Two of these carry a conveyor drum motor of 23 kg on the side rails and stop its fixed shaft from turning. From the rail's top face, the shaft's axis lies at 27 mm. The shaft end is a 19.9 mm square, 26 mm long, lowered in from above and clamped by a flat steel plate 58 x 23 mm with two M8 screws 38 mm apart. The plate must always touch the square first. The rail is 25 mm wide and has two M10 bolts 100 mm apart. Belt load is 500 N along the rail, and the reaction torque is 60 N m, or 164 N m at the motor's peak. The place is hosed with water. Production needs 1,200 a year.

The bracket is a compact block with feet, which can be cast cheaply in sand from grey iron and painted.

The foot is 127 x 25 mm and 15 mm thick, with 11 mm holes for the M10 bolts. The peak torque loads a bolt with 164 / 0.1 = 1,640 N. It also pushes the slot's walls apart, so the 15 mm of iron under the slot should be proved by test. A relief 69 mm long and 2 mm deep leaves two pads to machine, and the bracket doesn't rock.

A slot 20 mm wide takes the square with 0.1 mm of play. It is 19.75 mm deep, so the square stands 0.15 mm proud and the plate always grips it. The M8 threads are 20 mm deep and leave 5 mm of iron beside the slot. The pedestal narrows from 73 mm to the plate's 58 mm, and the drafted sides end at the plate's 23 mm.

CAD program (CadQuery, mm):

```python
"""Bracket."""

import cadquery as cq

SLIDING = 0.1
SQUARE = 20
FOOT_L, FOOT_W, FOOT_H, FOOT_R = 127, 25, 15, 3
FOOT_HOLE, FOOT_PITCH, SOLE = 11, 100, 27  # ISO 273 for M10
RELIEF_L, RELIEF_H = 69, 2
PEDESTAL_L = 73
KEEPER_L = 58
KEEPER_PITCH = 38
KEEPER_TAP_DEPTH = 20
KEEPER_NIP = 0.15  # the square stands proud of its slot, so that the keeper always clamps it
FLATS = SQUARE - SLIDING
BRACKET_H = SOLE + FLATS / 2 - KEEPER_NIP


def bracket_casting():
    """Sole on z = 0."""
    side = [(FOOT_L, 0), (FOOT_L, FOOT_H), (PEDESTAL_L / 2, FOOT_H), (KEEPER_L / 2, BRACKET_H)]
    relief = [(RELIEF_L / 2 - 0.3, RELIEF_H), (RELIEF_L / 2, 0)]
    profile = (
        cq.Workplane("XZ")
        .polyline(relief + side + [(-x, z) for x, z in (relief + side)[::-1]])
        .close()
        .extrude(FOOT_W, both=True)
        .edges("|Y")
        .filter(lambda e: abs(abs(e.Center().x) - PEDESTAL_L / 2) < 0.01)
        .fillet(FOOT_R)
    )
    foot = cq.Sketch().rect(FOOT_L, FOOT_W).vertices().fillet(FOOT_R)
    return cq.Workplane("XY").placeSketch(foot).extrude(BRACKET_H, taper=1.5).intersect(profile)


slot = (
    cq.Workplane("XY", origin=(0, 0, SOLE - FLATS / 2))
    .box(SQUARE, FOOT_W, SQUARE, centered=(True, True, False))
)

result = (
    bracket_casting()
    .cut(slot)
    .copyWorkplane(cq.Workplane("XY", origin=(0, 0, BRACKET_H)))
    .polarArray(FOOT_PITCH / 2, 0, 360, 2)
    .hole(FOOT_HOLE)
    .copyWorkplane(cq.Workplane("XY", origin=(0, 0, BRACKET_H)))
    .polarArray(KEEPER_PITCH / 2, 0, 360, 2)
    .hole(8, KEEPER_TAP_DEPTH)  # M8
)
```
